Contact for one end of an AA cell in a toy transmitter. The same piece must serve at a plus end and, with a coil spring soldered on, at a minus end. It carries about 30 mA.

Datum: the inner face of the battery bay's end wall, at its ceiling.

- Cell axis 7.4 mm below the ceiling; plus cap 5.1 mm across and 1.2 mm high.
- Guides hold the plate against the wall in a slot 9.2 mm wide and 0.45 mm deep. Their lips stand 1.3 mm off the wall and stop a cell's flat end there.
- The ceiling is 1.2 mm thick, with a 3 mm wide slot at the wall.
- From 12.9 mm down, where its draft has taken it 0.13 mm back, the wall flares outward by 26 degrees toward the bay's mouth, where cells are pushed in.
- Spring: 3.8 mm inside diameter.
- A 0.8 mm insulated wire is soldered on before fitting. It goes up through the ceiling's slot, and then runs down outside the end wall, which is 1.9 mm thick.
- A reversed cell must not make contact. 400,000 a year.

Sheet 0.3 mm thick fits the 0.45 mm slot, and at 400,000 a year a blanking and bending die is the cheap way to make it. Mild steel folds without cracking and takes solder once nickel plated.

The plate is 9 mm wide. A dimple on the cell's axis rises 0.5 mm, so its top is 0.8 mm from the wall. A plus cap reaches it between the lips; a reversed cell's flat end stops at 1.3 mm and touches nothing. The dimple's 3.6 mm base also centres the spring.

The lower edge is bent back 30 degrees into the wall's flare, so an incoming cell rides over it without catching.

A 2.4 mm tail passes through the ceiling and is folded over after fitting, which locks the plate in place. It runs on for 6.4 mm, with a 1 mm hole near its end, 3.7 mm outside the end wall, so that the wire runs down clear of the plastic.

The model, in CadQuery:

```python
"""Terminal plate."""

import math
import cadquery as cq

WALL = 1.2
DRAFT = 0.6  # degrees; not used on this plate
BAY_Y = -6
BAY_TOP = -3
AA_Y, AA_Z = (BAY_Y - 7.4, BAY_Y + 7.4), -10.4
CONTACT_T, CONTACT_W, CONTACT_H, TAIL_W = 0.3, 9, 12.9, 2.4
TAIL_L = (6.4, 3.4)  # this plate's tail takes its wire well clear of the plastic; the second length is for a wider plate that links two cells
RAMP_L, RAMP_ANGLE = 1.3, 30  # each plate's edge is bent back into the wall, and leads the cell in
DIMPLE_D, DIMPLE_H = 2.6, 0.5  # meets a cell's cap or centres its spring; it lies behind the lips, where a reversed cell can't touch it


def peg(d, start, end, draft=DRAFT):
    """A cone along z, d across at its start and narrower toward its end; two of them shape the dimple."""
    length = abs(end - start)
    return cq.Solid.makeCone(
        d / 2,
        d / 2 - length * math.tan(math.radians(draft)),
        length,
        cq.Vector(0, 0, start),
        cq.Vector(0, 0, end - start),
    )


CONTACTS = [(-1, AA_Y[0], CONTACT_W), (-1, AA_Y[1], CONTACT_W), (1, BAY_Y, CONTACT_W + AA_Y[1] - AA_Y[0])]  # end of the bay, y, width
TAIL_RISE = WALL - CONTACT_T  # where the bend begins, above the bay's ceiling
TAIL_FLAT = [TAIL_RISE + math.pi / 2 * 1.5 * CONTACT_T + length for length in TAIL_L]
WIRE_HOLE_D, WIRE_HOLE_IN = 1, 1.1  # from the tail's end


def contact_outline(link, tail_top, foot=CONTACT_H):
    """In the flat: x across the cells, y up from the bay's ceiling."""
    half, tail, tip, toe = CONTACTS[2 * link][2] / 2, TAIL_W / 2, 0.6 * (tail_top > WALL), 0.5 * (foot > CONTACT_H)
    return [(-half, -foot, toe), (half, -foot, toe), (half, 0, 0.8), (tail, 0, 0.2), (tail, tail_top, tip), (-tail, tail_top, tip), (-tail, 0, 0.2), (-half, 0, 0.8)]


def dimples(link):
    return [(y - BAY_Y, AA_Z - BAY_TOP) for y in AA_Y] if link else [(0, AA_Z - BAY_TOP)]


link = False
folded = True

corners = contact_outline(link, TAIL_RISE if folded else TAIL_FLAT[link])
plate = cq.Workplane("XY").polyline([(x, y) for x, y, _ in corners]).close().extrude(CONTACT_T)
for x, y, r in corners:
    if r:
        plate = plate.edges(cq.selectors.NearestToPointSelector((x, y, CONTACT_T / 2))).fillet(r)
if not link and not folded:
    plate = plate.cut(
        cq.Workplane("XY")
        .center(0, TAIL_FLAT[link] - WIRE_HOLE_IN)
        .circle(WIRE_HOLE_D / 2)
        .extrude(CONTACT_T)
    )

for x, y in dimples(link):
    plate = plate.union(
        cq.Workplane(obj=peg(DIMPLE_D + 2 * DIMPLE_H, CONTACT_T, CONTACT_T + DIMPLE_H, 45)).translate((x, y, 0))
    )
    plate = plate.cut(
        cq.Workplane(obj=peg(DIMPLE_D + 2 * DIMPLE_H, 0, DIMPLE_H, 45)).translate((x, y, 0))
    )

width = CONTACTS[2 * link][2]
ramp_bend = (
    cq.Workplane("XZ", origin=(0, -CONTACT_H, 0))
    .center(0, 0)
    .moveTo(0, CONTACT_T / 2)
    .rect(width, CONTACT_T)
    .revolve(RAMP_ANGLE, (0, -CONTACT_T), (1, -CONTACT_T))
)
ramp = (
    cq.Workplane("XY")
    .moveTo(0, -CONTACT_H - RAMP_L / 2)
    .rect(width, RAMP_L)
    .extrude(CONTACT_T)
    .edges("|Z and <Y")
    .fillet(0.5)
    .rotate((0, -CONTACT_H, -CONTACT_T), (1, -CONTACT_H, -CONTACT_T), RAMP_ANGLE)
)
plate = plate.union(ramp_bend).union(ramp)

if folded:
    tail_bend = (
        cq.Workplane("XZ", origin=(0, TAIL_RISE, 0))
        .moveTo(0, CONTACT_T / 2)
        .rect(TAIL_W, CONTACT_T)
        .revolve(90, (0, -CONTACT_T), (-1, -CONTACT_T))
    )
    tail_plane = cq.Plane(origin=(0, WALL, -CONTACT_T), xDir=(1, 0, 0), normal=(0, 1, 0))
    tail = (
        cq.Workplane(tail_plane)
        .moveTo(0, TAIL_L[link] / 2)
        .rect(TAIL_W, TAIL_L[link])
        .extrude(CONTACT_T)
        .edges("|Y and <Z")
        .fillet(0.6)
    )
    if not link:
        tail = tail.cut(
            cq.Workplane(tail_plane)
            .moveTo(0, TAIL_L[link] - WIRE_HOLE_IN)
            .circle(WIRE_HOLE_D / 2)
            .extrude(CONTACT_T)
        )
    plate = plate.union(tail_bend).union(tail)

result = plate
```
